On a height-control valve, a loose sensing lever presses the valve's button and needs a fixed edge to hook under, right above the valve's axis. This holder sits on a flat bracket round the valve's 30 mm neck, under a ring nut 36 mm across that must turn freely and be put in from the side. Above the bracket, the button's top is at 18.5 mm at rest and sinks by 3.5 mm. The lever needs 2 to 3 mm between button and edge at rest. It pulls the edge upward with up to 20 N, and the edge should give less than 0.1 mm, since that shifts the table's height. It is wiped with diluted alcohol. Output is 900 a year.

A strip bent into a C gives base, back and lip in one piece. It is stainless 304, 2 mm thick and 38 mm wide, laser cut and bent twice with 2 mm inside radii.

The clip is 23 mm high, so the lip's underside is at 21 mm, 2.5 mm above the resting button. The lip ends on the valve's axis. Under 20 N the bend below it sees about 18 MPa, and the edge rises by about 0.06 mm, mostly from the back leaning.

The back's inner face is 22 mm from the axis and its bend begins at 20 mm, so a nut of 18 mm radius turns clear of it. The side opposite the back is open, and the nut goes in there.

A 30.5 mm hole fits the neck and leaves 3.75 mm of metal at each side and 4.75 mm to the bend, enough to keep it round. The base's front corners are cut off by 6 mm, and the lip has a notch 6 mm wide and 7 mm deep.

The part in build123d (millimetres):

```python
"""Lever clip. The sensing lever hooks under the lip; origin on the valve's axis, back toward +x."""

from build123d import *

CLIP_W, CLIP_H, CLIP_T, CLIP_R, CLIP_BACK, CLIP_TOE, CLIP_CORNER, CLIP_HOLE = 38, 23, 2, 2, 24, 20, 6, 30.5
NOTCH_W, NOTCH_L = 6, 7
UP = (Align.CENTER, Align.CENTER, Align.MIN)

with BuildPart() as clip:
    with BuildSketch(Plane.XZ) as side:
        Polygon((-CLIP_TOE, 0), (CLIP_BACK, 0), (CLIP_BACK, CLIP_H), (0, CLIP_H), (0, CLIP_H - CLIP_T),
                (CLIP_BACK - CLIP_T, CLIP_H - CLIP_T), (CLIP_BACK - CLIP_T, CLIP_T), (-CLIP_TOE, CLIP_T), align=None)
        fillet(side.vertices().group_by(Axis.X)[-2], CLIP_R)
        fillet(side.vertices().group_by(Axis.X)[-1], CLIP_R + CLIP_T)
    extrude(amount=CLIP_W / 2, both=True)
    chamfer(clip.edges().filter_by(Axis.Z).group_by(Axis.X)[0], CLIP_CORNER)
    Cylinder(CLIP_HOLE / 2, CLIP_T, align=UP, mode=Mode.SUBTRACT)
    with BuildSketch(Plane.XY.offset(CLIP_H)):
        SlotOverall(2 * NOTCH_L, NOTCH_W)
    extrude(amount=-CLIP_T, mode=Mode.SUBTRACT)

result = clip.part
```
